A pump slides through a hole in a rail from outside. This part keeps it from sliding back out, as a second hold beside its one screw.
- Datum: the rail's inner face, on the pump's axis, measured inward.
- Rail: its hole is 68.3 mm across, with a keyway 9.3 mm wide at the bottom.
- Pump: a cylinder 68 mm across that ends 22 mm in. Its groove is 0.95 mm deep, with a square wall 6.4 mm in and a slope that runs out 2.6 mm in.
- Load: the filled pump hanging by it, 2.5 N.
- It must go on without tools, and let go when a technician opens it by hand.
- A line along the top of the pump must stay in sight.
- A turning disc starts 23 mm in. The base plate lies 37.5 mm below the axis.
- Sea water.
- Six a year.

An open ring does this with one piece. It bears on the rail and snaps into the groove as the pump comes through. The 52° gap faces up, so it leaves the pump's line in sight and gives fingers a place to spread the ring.

The barb inside is 0.8 mm high. Its slope faces the arriving pump, and its square side meets the groove's square wall with 0.4 mm of play.

The wall is 1 mm thick. Opening the radius by 0.8 mm strains it by 0.5 x (1/34.5 - 1/35.3) = 0.03% on average, far below what PLA stands. The ring is 21.5 mm long, which covers the pump almost to its end and leaves 1.5 mm to the disc, or 1.1 mm if the ring slides in by its play.

It is printed standing on the end that meets the rail, so that it springs along the layers and not across them.

The part in FreeCAD (millimetres):

```python
"""Collar. An open ring that snaps on the pump's housing behind the rail.
z = 0 at its free end, 21.5 mm in from the rail; z runs outward to the rail, and y up.
RAIL_IN and the sizes that end in _AT are measured outward from the robot's middle."""

import FreeCAD as App
import Part
from FreeCAD import Vector

LEAD_IN = 0.5
RAIL_IN = 113
HOUSING_AT = 91
WAIST_D = 68
COLLAR_T, COLLAR_GAP = 1, 52
BARB = 0.8
BARB_AT = 107
BARB_L = 3

bore, length, barb = WAIST_D / 2, RAIL_IN - HOUSING_AT - LEAD_IN, BARB_AT - HOUSING_AT - LEAD_IN
points = [(bore, 0), (bore + COLLAR_T, 0), (bore + COLLAR_T, length), (bore, length), (bore, barb + BARB_L), (bore - BARB, barb + 1), (bore - BARB, barb), (bore, barb)]
profile = Part.Face(Part.makePolygon([Vector(x, 0, z) for x, z in points + points[:1]]))
profile.rotate(Vector(0, 0, 0), Vector(0, 0, 1), 90 + COLLAR_GAP / 2)
collar = profile.revolve(Vector(0, 0, 0), Vector(0, 0, 1), 360 - COLLAR_GAP)

result = collar
Part.show(result)
```
